If a bellows in a chemical pump splits, liquid collects low in the aluminium air chamber and must bridge two electrodes. Each electrode needs a holder that insulates it from the casting. Heights are from a flat seat under the chamber, 15 mm across, facing down.

- Hole in the casting: 10.9 mm across for 2.2 mm, then M10 x 1 to 14 mm, then 9 mm across. It opens into the chamber's curved wall at 16.5 mm, 14.9 mm on its lower side.
- Electrode: an M3 x 25 stainless screw, threaded for 18 mm and plain under the head, put in from the chamber side, head and washer 3.5 mm high. It must not stand up into the chamber, where the bellows moves. Its wire is clamped by nuts below the holder.
- O-rings available: 8 x 1.5 mm and 3 x 1 mm.
- The floor is 22 mm below the seat.
- Airtight at 0.5 MPa; acid on both sides.
- 3,200 a year.

PTFE insulates and stands the acid, and a part this size is quickly turned from rod, with two flats milled afterwards.

Air could escape round the holder or along the electrode, so each path gets an O-ring. The neck under the head is 8.5 mm across and 2 mm long. In the 10.9 mm hole this leaves 1.2 mm for the 1.5 mm cord, a 20% squeeze. The upper end has a recess 4.5 mm across and 1.5 mm deep, which squeezes the 1 mm cord on the electrode by 25%. The electrode's washer closes it.

The M10 thread ends 12 mm above the seat. With washer and head the electrode reaches 15.5 mm. That is 1 mm below the chamber wall at the hole's centre and about level with it at the head's lower edge.

The head is 14 mm across and 5 mm high. Its flats, 12 mm apart, take up 3.5 mm of that and leave a full collar to bear on the seat. The air pushes it out with only 0.5 x 93 = 47 N.

CAD program (FreeCAD, mm):

```python
"""Electrode holder, drawn upside down: z = 0 is the seat, the head is above it and the chamber end below."""

import FreeCAD as App
import Part
from FreeCAD import Vector

CLEAR = {3: 3.4, 4: 4.5, 5: 5.5, 6: 6.6}  # ISO 273 holes
HOLDER_D, HOLDER_HEAD, HOLDER_AF, HOLDER_FLAT, HOLDER_L = 14, 5, 12, 3.5, 12
STUD_D = 10
RELIEF_W = 2
RELIEF_D = 8.5
ELECTRODE_GLAND_D = 4.5
ELECTRODE_GLAND_W = 1.5
ELECTRODE_SHANK = 8


def bore(shape, z, *steps):
    """Cuts (diameter, depth) steps upwards from height z."""
    return shape.cut([Part.makeCylinder(d / 2, depth, Vector(0, 0, z)) for d, depth in steps])


def spanner_flats(shape, across, top, length, count=2):
    box = Part.makeBox(across, 2 * across, length, Vector(across / 2, -across, top - length))
    return shape.cut([box.rotated(Vector(0, 0, 0), Vector(0, 0, 1), i * 360 / count) for i in range(count)])


points = [(0, -HOLDER_L), (STUD_D / 2 - 0.7, -HOLDER_L), (STUD_D / 2, 0.7 - HOLDER_L), (STUD_D / 2, -RELIEF_W), (RELIEF_D / 2, -RELIEF_W),
          (RELIEF_D / 2, 0), (HOLDER_D / 2, 0), (HOLDER_D / 2, HOLDER_HEAD), (0, HOLDER_HEAD)]
profile = Part.Face(Part.makePolygon([Vector(x, 0, z) for x, z in points + points[:1]]))
holder = profile.revolve(Vector(0, 0, 0), Vector(0, 0, 1), 360)
holder = holder.cut(Part.makeCylinder(3 / 2, HOLDER_L + HOLDER_HEAD + 2, Vector(0, 0, -HOLDER_L - 1)))
holder = bore(holder, -HOLDER_L, (ELECTRODE_GLAND_D, ELECTRODE_GLAND_W), (CLEAR[3], ELECTRODE_SHANK))
holder = spanner_flats(holder, HOLDER_AF, HOLDER_HEAD, HOLDER_FLAT)

result = holder.removeSplitter()
Part.show(result)
```
